Six of these per robot, 300 a year, catch a robot arm's joints when the controller lets them run too far.

Each sits on a flat metal seat. One degree past the joint's range, the moving link's face is parallel to that seat and 15 mm away from it; first contact must come there. The narrowest seat is a strip 21 mm wide, and the piece may be up to 70 mm long.

The hardest case is a shoulder joint driven at its 1,500 N m peak onto two pieces side by side, 89 mm from its axis. An elbow joint at 610 N m lands on a single piece, 75 mm from its axis; its face is rounded and falls back 2 mm at 30 mm to either side. The elbow's casting touches the arm's once this piece is squeezed by 3 to 4 mm. Hits are rare. There may be traces of grease. One piece should serve every place.

The shoulder puts 1,500 / 0.089 / 2 = 8.4 kN on each piece, the elbow 610 / 0.075 = 8.1 kN. Both are nearly the same, so one size can serve all six places.

The 15 mm thickness follows from where contact must begin. I use most of the strip's width and make the block 60 × 19 mm. That gives 1,140 mm² and a mean of 7.4 MPa at the shoulder, with more in the middle under the elbow's rounded face. This calls for hard rubber: NBR of 90 Shore A, which also stands grease. How far it gives under that load is to be tested. Rubber this hard gives about a quarter of its thickness at 7 MPa, nearly 4 mm, so at full torque the elbow's casting may touch the arm's. If the test shows more than 3 mm, the arm's casting must be relieved deeper there before it is made.

The block is cut by water jet from 15 mm sheet, so there is no mould to wait for. The corners have a 2 mm radius. There are no holes: it is glued to its seat, and no screw head can meet the moving link when the rubber is squeezed.

The model, in CadQuery:

```python
"""Buffer."""

import cadquery as cq

BUFFER, BUFFER_T = (60, 19), 15  # rubber of 90 Shore A

result = cq.Workplane("XY").box(*BUFFER, BUFFER_T, centered=(True, True, False)).edges("|Z").fillet(2)
```
